Two drive boxes stand either side of a carrier's single tyre. This part ties them together at the top, shields the rider from the tyre and carries the control case. Datum: axle centre; X rearward, Y up, Z to the left; mm.
- Box walls face each other 344 apart, each with holes for four M5 screws at X ±34 and ±68, Y 236. The screws come from inside the boxes.
- Tyre: 456 diameter.
- On each wall sits a round motor cap, 105 diameter, with its axis at Y 180.3.
- Control case, 300 along Z and 98 along X, centred at X 39. It needs M4 threads at (X, Z) = (77, -131), (19, 15), (1, 131), (51, 131).
- Two cable clips face the rear: M3 at Y 261, Z ±60.
- Load: 60 N m that tries to tilt one box against the other.
- Mud and water from below and above. The carrier leans back 15° in use, and 25 to 35° when parked. Yearly need: 20.

The boxes need a stiff tie, the rider a mudguard and the case a table. One folded tray is all three. It is 4 mm 5052-H32, 196 × 344 mm overall, laser-cut, folded at a 4 mm radius and powder coated.

Its underside lies at Y 248, 20 mm above the tyre. At each wall a tab, 172 mm long, turns down to take the screws. At this bend the tilting load of 60 N m on 172 × 4 mm gives 131 MPa, about two thirds of the sheet's yield of 193 MPa. It is worst along the row of screws when the tab's lower edge bears on the wall: four 6.4 mm holes leave 146 × 4 mm, which gives 154 MPa, four fifths of the yield. Front and rear lips, 18 mm high, stiffen the span, and the rear one carries the clips.

The tabs hold M5 clinch nuts, since nobody can reach a loose nut over the tyre. In the middle each tab is notched by 6 mm, which leaves 0.9 mm to the motor cap at the notch's corners.

The case's screws go into threads in the sheet. The tray leans back with the carrier, so water runs to the rear and out past the ends of the rear lip, which stop 12 mm short of the walls. Two 6 mm holes near the front help only when the tray stands level or tips forward. 4 mm reliefs free the corners for folding.

CAD program (FreeCAD, mm):

```python
"""Bridge. Ties the boxes together and shields the chair from the tyre.

The solid's origin lies on the underside, 248 above the axle's centre: X runs to the rear, Y to the right (the brief's -Z) and Z up (the brief's Y).
"""

import math
import FreeCAD as App
import Part
from FreeCAD import Vector

INNER_Z = 172
CLIP_REACH = 7
BOWDEN_CLIP_Y, BOWDEN_CLIP_Z = 268, 60  # behind the bridge
BRIDGE_Y, BRIDGE_L, BRIDGE_T, BRIDGE_LIP, BRIDGE_TAB = 248, 196, 4, 18, 24
BRIDGE_SCREWS, CLINCH_HOLE = [(x, 236) for x in (-68, -34, 34, 68)], 6.4
CONTROL_X = 39
TRAY_BOLTS = [(-131, 38), (15, -20), (131, -38), (131, 12)]
X, Y, Z = Vector(1, 0, 0), Vector(0, 1, 0), Vector(0, 0, 1)


def folded(start, end, outline, up, t):
    """A flange with its bend, on a base that lies from z = 0 to the sheet's thickness."""
    start, end = Vector(*start), Vector(*end)
    along = (end - start).normalize()
    out, rise = along.cross(Z), Z * up
    axis = start + Z * (t / 2) + rise * (1.5 * t)
    middle = (out - rise) * math.sqrt(0.5)
    bend = Part.Face(Part.Wire([
        Part.Arc(axis - rise * (2 * t), axis + middle * (2 * t), axis + out * (2 * t)).toShape(),
        Part.LineSegment(axis + out * (2 * t), axis + out * t).toShape(),
        Part.Arc(axis + out * t, axis + middle * t, axis - rise * t).toShape(),
        Part.LineSegment(axis - rise * t, axis - rise * (2 * t)).toShape(),
    ])).extrude(end - start)
    corner = axis + out * t
    points = [corner + along * u + rise * v for u, v in outline]
    wall = Part.Face(Part.makePolygon(points + points[:1])).extrude(out * t)
    return bend.fuse(wall)


BRIDGE_BASE = (BRIDGE_L - 4 * BRIDGE_T, 2 * INNER_Z - 4 * BRIDGE_T)
BRIDGE_RELIEF = 4
# each hole: at, along, d
BRIDGE_HOLES = ([(Vector(CONTROL_X + y, -x, 0), Z, 4) for x, y in TRAY_BOLTS]
                + [(Vector(BRIDGE_L / 2, side * BOWDEN_CLIP_Z, BOWDEN_CLIP_Y - CLIP_REACH - BRIDGE_Y), -X, 3) for side in (1, -1)]
                + [(Vector(x, side * INNER_Z, y - BRIDGE_Y), Y * -side, CLINCH_HOLE) for side in (1, -1) for x, y in BRIDGE_SCREWS]
                + [(Vector(-(BRIDGE_L - 56) / 2, side * (2 * INNER_Z - 70) / 2, 0), Z, 6) for side in (-1, 1)])  # drains


def bridge_flanges():
    """A lip turns up at the front and at the rear; a tab turns down at each wall, notched for the motor's cap."""
    x, y = BRIDGE_BASE[0] / 2, BRIDGE_BASE[1] / 2
    lip_l, lip_h, tab_l, tab_h = 2 * (y - BRIDGE_RELIEF), BRIDGE_LIP - 2 * BRIDGE_T, 2 * (x - BRIDGE_RELIEF), BRIDGE_TAB - 2 * BRIDGE_T
    lip = [(0, 0), (lip_l, 0), (lip_l, lip_h), (0, lip_h)]
    tab = [(0, 0), (tab_l, 0), (tab_l, tab_h), *[(tab_l / 2 + dx, tab_h - dy) for dx, dy in ((24, 0), (18, 6), (-18, 6), (-24, 0))], (0, tab_h)]
    return ([folded((s * x, -s * lip_l / 2, 0), (s * x, s * lip_l / 2, 0), lip, 1, BRIDGE_T) for s in (1, -1)]
            + [folded((s * tab_l / 2, s * y, 0), (-s * tab_l / 2, s * y, 0), tab, -1, BRIDGE_T) for s in (1, -1)])


base = Part.makeBox(BRIDGE_BASE[0], BRIDGE_BASE[1], BRIDGE_T, Vector(-BRIDGE_BASE[0] / 2, -BRIDGE_BASE[1] / 2, 0))
bridge = base.multiFuse(bridge_flanges()).removeSplitter()
bridge = bridge.cut([Part.makeCylinder(d / 2, BRIDGE_T, at, along) for at, along, d in BRIDGE_HOLES])

result = bridge
Part.show(result)
```
